- Master cylinder with its own reservoir for a trailer's brakes; DOT 3 fluid, up to 77 bar.
- Datum: bore axis, with the piston's stop at 0; distances run rearward.
- Piston and cups suit a 31.75 mm bore, with 37 mm of stroke and a piston 93 mm long. At rest the pressure cup's lip is at 65.5 mm, the front seal's at 11.5 mm. A circlip 1.3 mm thick stops the piston.
- Side plates lie 24 mm out on each side, held by two 3/8 in bolts 90 mm apart, 40 mm above the axis, their middle at 71 mm.
- Outlet at the rear: 1/2-20 thread, sealing ring 18 mm across.
- A cap with a 1-1/4-18 UNEF thread and a 38 mm gasket needs 12 mm above its seat; the case's roof is 98 mm above the axis.
- A rubber boot snaps on at the mouth.
- Guides leave a circle of 45 mm diameter for the barrel.
- 2,000 a year.

Barrel, reservoir and mounting lugs make one sand casting in grey iron, parted on its middle plane with 1.5° of draft and a core for the reservoir. Cast in one, it has no joint between tank and barrel to leak.

The barrel is 42 mm in diameter, which passes the guides and leaves a 5.1 mm wall. That is thick for the bore, so the stress peaks at its inner face: 7.7 × (21² + 15.9²) / (21² − 15.9²) = 28 MPa, a seventh of the 200 MPa that a common grey iron bears in tension. The reservoir is 45 mm wide, inside the side plates, and has walls of 5 to 7 mm. Its filler seat is 83 mm up, so the cap fits below the roof.

A 1 mm compensating port opens 1.7 mm behind the resting pressure cup and is shut after 2.2 mm of travel. A 3 mm port keeps the space between the cups full. Both lie under the filler, so they can be drilled through it; a 3 mm lead hole leaves the 1 mm drill only some 3 mm to go. The bore is honed last.

The part in FreeCAD (millimetres):

```python
"""Cylinder body. x runs forward along the bore's axis, z up; the piston's stop is at x = 150."""

import FreeCAD as App
import Part
from FreeCAD import Vector
from math import radians, sqrt, tan

IN = 25.4
UNF_1_2_D = IN / 2
FILLER_D = 1.25 * IN
CLEAR_3_8 = 9.8
CARRIER_X = 79
CARRIER_Y = 24
CYLINDER_BOLTS = 90
CYLINDER_BOLT_Z = 40
BORE, BORE_BOTTOM, MOUTH, BARREL_D, BARREL_REAR = 1.25 * IN, 20, 156, 42, 8
TANK_L, TANK_Y, TANK_BOTTOM, TANK_TOP, TANK_WALL = 78, 22.5, 24, 79, 5
FILLER_X = 89
FILLER_TOP = 83
PISTON_X = MOUTH - 6
CIRCLIP_GROOVE = 33.5
CIRCLIP_SLOT = 1.5
BOOT_GROOVE_X = MOUTH - 9
CUP_LIPS = (-65.5, -11.5)
PORTS = [(PISTON_X + CUP_LIPS[0] - 1.7, 1), (97, 3)]  # compensating and refill ports: place, diameter
PORT_TOP = TANK_BOTTOM + TANK_WALL + 1
PORT_LEAD = (3, 10)
FILLER_DEPTH = 15
DRAFT = 1.5

ORIGIN = Vector(0, 0, 0)
X_AXIS = Vector(1, 0, 0)
Y_AXIS = Vector(0, 1, 0)
Z_AXIS = Vector(0, 0, 1)


def revolved(points, axis):
    """A solid about an axis through the origin from the corners of its half section."""
    return Part.Face(Part.makePolygon(points + points[:1])).revolve(ORIGIN, axis, 360)


def turned(*outline):
    """A solid about z from (radius, z) points."""
    return revolved([Vector(r, 0, z) for r, z in outline], Z_AXIS)


def bored(*outline):
    """A solid about x from (x, radius) points."""
    return revolved([Vector(x, r, 0) for x, r in outline], X_AXIS)


def drilled(d, depth, point=140):
    """The room that a drill leaves under z = 0."""
    return turned((0, 0), (d / 2, 0), (d / 2, -depth), (0, -depth - d / 2 / tan(radians(point / 2))))


def arc_wire(arcs, y):
    """A closed wire at y: arcs from three (x, z) points each, joined by straight lines."""
    arcs = [[Vector(x, y, z) for x, z in arc] for arc in arcs]
    edges = []
    for arc, following in zip(arcs, arcs[1:] + arcs[:1]):
        edges.append(Part.Arc(*arc).toShape())
        edges.append(Part.LineSegment(arc[2], following[0]).toShape())
    return Part.Wire(edges)


def rounded_wire(length, height, r, y):
    """A rectangle with round corners, centred on the y axis."""
    x, z = length / 2, height / 2
    k = r * (1 - sqrt(0.5))
    return arc_wire([
        [(x - r, -z), (x - k, k - z), (x, r - z)],
        [(x, z - r), (x - k, z - k), (x - r, z)],
        [(r - x, z), (k - x, z - k), (-x, z - r)],
        [(-x, r - z), (k - x, k - z), (r - x, -z)],
    ], y)


def slot_wire(length, d, y):
    """A slot along x, centred on the y axis."""
    x, r = (length - d) / 2, d / 2
    return arc_wire([
        [(x, -r), (x + r, 0), (x, r)],
        [(-x, r), (-x - r, 0), (-x, -r)],
    ], y)


def rounded_half(length, height, r, z, depth):
    """A rounded block with draft, from y = 0 to -depth, centred on height z."""
    inset = depth * tan(radians(DRAFT))
    block = Part.makeLoft([
        rounded_wire(length, height, r, 0),
        rounded_wire(length - 2 * inset, height - 2 * inset, r - inset, -depth),
    ], True, True)
    return block.translated(Vector(CARRIER_X, 0, z))


def round_side(block, r):
    """Fillet the edges of the outermost face on the -y side."""
    side = min(block.Faces, key=lambda f: f.CenterOfMass.y)
    return block.makeFillet(r, side.Edges)


def both_halves(half):
    return half.fuse(half.mirror(ORIGIN, Y_AXIS))


def cylinder_casting(stock=0):
    """The body's outside, parted at y = 0; stock lies on the faces that are machined."""
    r = BARREL_D / 2
    tank = rounded_half(TANK_L, TANK_TOP - TANK_BOTTOM, 8, (TANK_BOTTOM + TANK_TOP) / 2, TANK_Y)
    tank = round_side(tank, 5)
    # the neck between reservoir and barrel
    neck = rounded_half(CYLINDER_BOLTS + 8, 26, 4, r + 3, 11)
    # lugs for the through bolts
    depth = CARRIER_Y + stock
    inset = depth * tan(radians(DRAFT))
    lug = Part.makeLoft([slot_wire(24, 20, 0), slot_wire(24 - 2 * inset, 20 - 2 * inset, -depth)], True, True)
    half = tank.fuse(neck)
    for side in (-1, 1):
        half = half.fuse(lug.translated(Vector(CARRIER_X + side * (CYLINDER_BOLTS - 4) / 2, 0, CYLINDER_BOLT_Z)))
    filler = turned(
        (0, TANK_TOP - 4), (19.5, TANK_TOP - 4), (19.5, FILLER_TOP + stock), (0, FILLER_TOP + 1.4 * stock)
    ).translated(Vector(FILLER_X, 0, 0))
    barrel = bored(
        (BARREL_REAR - 1.4 * stock, 0), (BARREL_REAR - stock, 12), (BARREL_REAR + 2, 12), (BARREL_REAR + 2.5, r),
        (BOOT_GROOVE_X - 6, r), (BOOT_GROOVE_X - 4, r - 2.5), (BOOT_GROOVE_X, r - 2.5), (BOOT_GROOVE_X + 1.5, r - 1),
        (MOUTH + stock, r - 1), (MOUTH + 1.4 * stock, 0),
    )
    rims = [e for e in barrel.Edges if isinstance(e.Curve, Part.Circle) and abs(e.Curve.Radius - r) < 1e-6]
    barrel = barrel.makeFillet(5, [min(rims, key=lambda e: e.Curve.Center.x)])
    return both_halves(half).fuse(filler).fuse(barrel)


def reservoir():
    height = TANK_TOP - TANK_BOTTOM - 2 * TANK_WALL - 2
    room = rounded_half(
        TANK_L - 2 * TANK_WALL - 4, height, 4, TANK_BOTTOM + TANK_WALL + height / 2, TANK_Y - TANK_WALL
    )
    return both_halves(round_side(room, 3))


# 1/2-20 outlet, honed bore and the circlip's groove
bore = bored(
    (0, 0), (0, UNF_1_2_D / 2), (BORE_BOTTOM, UNF_1_2_D / 2), (BORE_BOTTOM, BORE / 2),
    (MOUTH - 1, BORE / 2), (MOUTH, BORE / 2 + tan(radians(30))), (MOUTH, 0),
)
groove = Part.makeCylinder(CIRCLIP_GROOVE / 2, CIRCLIP_SLOT, Vector(PISTON_X, 0, 0), X_AXIS)

body = cylinder_casting().cut(reservoir()).cut(bore).cut(groove)
body = body.cut(Part.makeCylinder(FILLER_D / 2, FILLER_DEPTH, Vector(FILLER_X, 0, FILLER_TOP - FILLER_DEPTH)))
for x, d in PORTS:
    body = body.cut(Part.makeCylinder(d / 2, PORT_TOP, Vector(x, 0, 0)))
    if d < PORT_LEAD[0]:
        body = body.cut(drilled(*PORT_LEAD, 118).translated(Vector(x, 0, PORT_TOP)))
for side in (-1, 1):
    place = Vector(CARRIER_X + side * CYLINDER_BOLTS / 2, CARRIER_Y, CYLINDER_BOLT_Z)
    body = body.cut(Part.makeCylinder(CLEAR_3_8 / 2, 2 * CARRIER_Y, place, Vector(0, -1, 0)))

result = body.removeSplitter()
Part.show(result)
```
